- Upper half of the housing round a small plug valve; joined for good to a lower half at z = 0.
- Datum: the tube's axis is x, the plug's axis is z.
- Valve core: upright barrel 14.1 mm across, top at z = 8.5. A neck towards −x is 12 mm wide up to z = 0; above that it is a 6.6 mm round, which rises to z = 3.3. A 10 mm nose points towards +x. Beyond x = −9.5 and x = 11.4 the core widens into threads, 17 and 18 mm across.
- A tube nut's mouth, 20.3 mm bore and 23.5 mm outside, starts at x = 9.1.
- A bush, M14 × 1, lies from z = 11.4 to 16.6. The spring under it pushes it up with 40 N.
- The lever's underside is at z = 18 and may sink 1 mm. Its lug, 25° wide and 8.6 mm in radius, is 2.5 mm high and centred 22.5° from +x. It must stop there and 90° further on, against 0.3 N m.
- Splashes of acid; steam at 121 °C. 5,000 a year.

The spring tries to lift this shell off the core, so the seam carries 40 N, and I weld it. Between the two windows about 19 mm² of weld land remains, which gives 2 MPa. Polypropylene welds well and bears the steam. It is moulded with the parting along the seam and the window edges, and the thread's core unscrews upwards.

- **Body:** an 18 mm tower with its deck at z = 17, 1 mm below the lever. Its bore grips the core's barrel by 0.1 mm near the top.
- **Thread:** M14 × 1 from z = 10 to the deck, with about 1.8 mm of wall outside it.
- **Windows:** a 13 mm round one for the nose. The one for the neck is 13.2 mm wide, with sides leaning 3° so that it leaves the tool.
- **Nut end:** a 20 mm collar enters the nut's mouth.
- **Stops:** two pegs 2.5 mm high, with faces at 10° and 125°. They overlap the lug by 1.5 mm, more as it sinks. 0.3 N m is 38 N at 7.9 mm, or 17 MPa on the contact face.

The part in FreeCAD (millimetres):

```python
"""Upper shell."""

from math import radians, tan
import FreeCAD as App
import Part
from FreeCAD import Vector

DRAW = 0.5
CORE_D = 20
SIDE_X = 49.5
DECK = 17
TOWER_D = 18
SHELL_GAP = 0.3
SPRING_D = 11.6
BUSH_D = 14
BARREL_OD = 14
BARREL_TOP = 8.5
NECK_D = 6.6
WINDOW_W, WINDOW_DRAFT = 13.2, 3  # the window for the valve core's neck: its width at the seam, and the lean of its sides
LEVER_TURN = 90
LEVER_LUG_AT, LEVER_LUG, PEG, PEG_H = 22.5, 25, 30, 2.5  # the lever's stops
PEGS = [LEVER_LUG_AT - (LEVER_LUG + PEG) / 2, LEVER_LUG_AT + (LEVER_LUG + PEG) / 2 + LEVER_TURN]
NUT_D = 23.5
SIDE_NUT = 9.1

ORIGIN, X, Z = Vector(0, 0, 0), Vector(1, 0, 0), Vector(0, 0, 1)


def outline(*corners):
    """A face through corners (x, y, z)."""
    points = [Vector(*c) for c in corners]
    return Part.Face(Part.makePolygon(points + points[:1]))


def sector(inner, outer, middle, angle, z, height):
    wall = outline((inner, 0, z), (outer, 0, z), (outer, 0, z + height), (inner, 0, z + height))
    return wall.revolve(ORIGIN, Z, angle).rotated(ORIGIN, Z, middle - angle / 2)


def stop_pegs():
    return [sector(BUSH_D / 2 + 0.15, TOWER_D / 2 - 0.35, middle, PEG, DECK - 1, PEG_H + 1) for middle in PEGS]


def shell_outside():
    """The half of the valve's housing above the tube's axis, before it is hollowed."""
    r = TOWER_D / 2
    tower = Part.makeCone(r, r - 0.25, DECK)
    tower = tower.makeFillet(0.6, [e for e in tower.Edges if e.BoundBox.ZMin > DECK - 0.01])
    nut = outline(
        (0, 0, 0),
        (0, r - 0.5, 0),
        (5.5, NUT_D / 2 - 0.5, 0),
        (SIDE_NUT - DRAW - 0.1, NUT_D / 2 - 0.5, 0),
        (SIDE_NUT - DRAW, CORE_D / 2, 0),
        (SIDE_NUT + 2, CORE_D / 2, 0),
        (SIDE_NUT + 2.2, 0, 0),
    ).revolve(ORIGIN, X, 360)
    above = Part.makeBox(2 * NUT_D, 2 * NUT_D, 2 * DECK, Vector(-NUT_D, -NUT_D, SHELL_GAP / 2))
    return tower.fuse(nut).removeSplitter().common(above)


def shell_windows():
    """The ways out of the shell: round for the valve core's nose, and with leaning sides for its neck."""
    w, depth = WINDOW_W / 2, NECK_D / 2 + 0.25
    end = w - depth * tan(radians(WINDOW_DRAFT))
    nose = Part.makeCylinder((BARREL_OD - 1) / 2, SIDE_X, ORIGIN, X)
    neck = outline((0, w, 0), (0, -w, 0), (0, -end, depth), (0, end, depth)).extrude(Vector(-SIDE_X, 0, 0))
    neck = neck.makeFillet(3, [e for e in neck.Edges if e.BoundBox.ZMin > depth - 0.01 and e.BoundBox.XLength > 1])
    return [nose, neck]


r, seat, thread = BARREL_OD / 2, BARREL_TOP, BARREL_TOP + 1.5
hollow = outline(
    (0, 0, 0),
    (r + 0.55, 0, 0),
    (r + 0.3, 0, seat - 3.3),
    (r, 0, seat - 2.7),
    (r, 0, seat),
    (SPRING_D / 2 + 0.5, 0, seat),
    (SPRING_D / 2 + 0.4, 0, thread),
    (BUSH_D / 2, 0, thread),
    (BUSH_D / 2, 0, DECK),
    (0, 0, DECK),
).revolve(ORIGIN, Z, 360)

part = shell_outside()
part = part.fuse(Part.makeCylinder((TOWER_D - 1) / 2, SHELL_GAP)).removeSplitter()  # weld land
part = part.cut(hollow)
for window in shell_windows():
    part = part.cut(window)
part = part.multiFuse(stop_pegs())

result = part.removeSplitter()
Part.show(result)
```
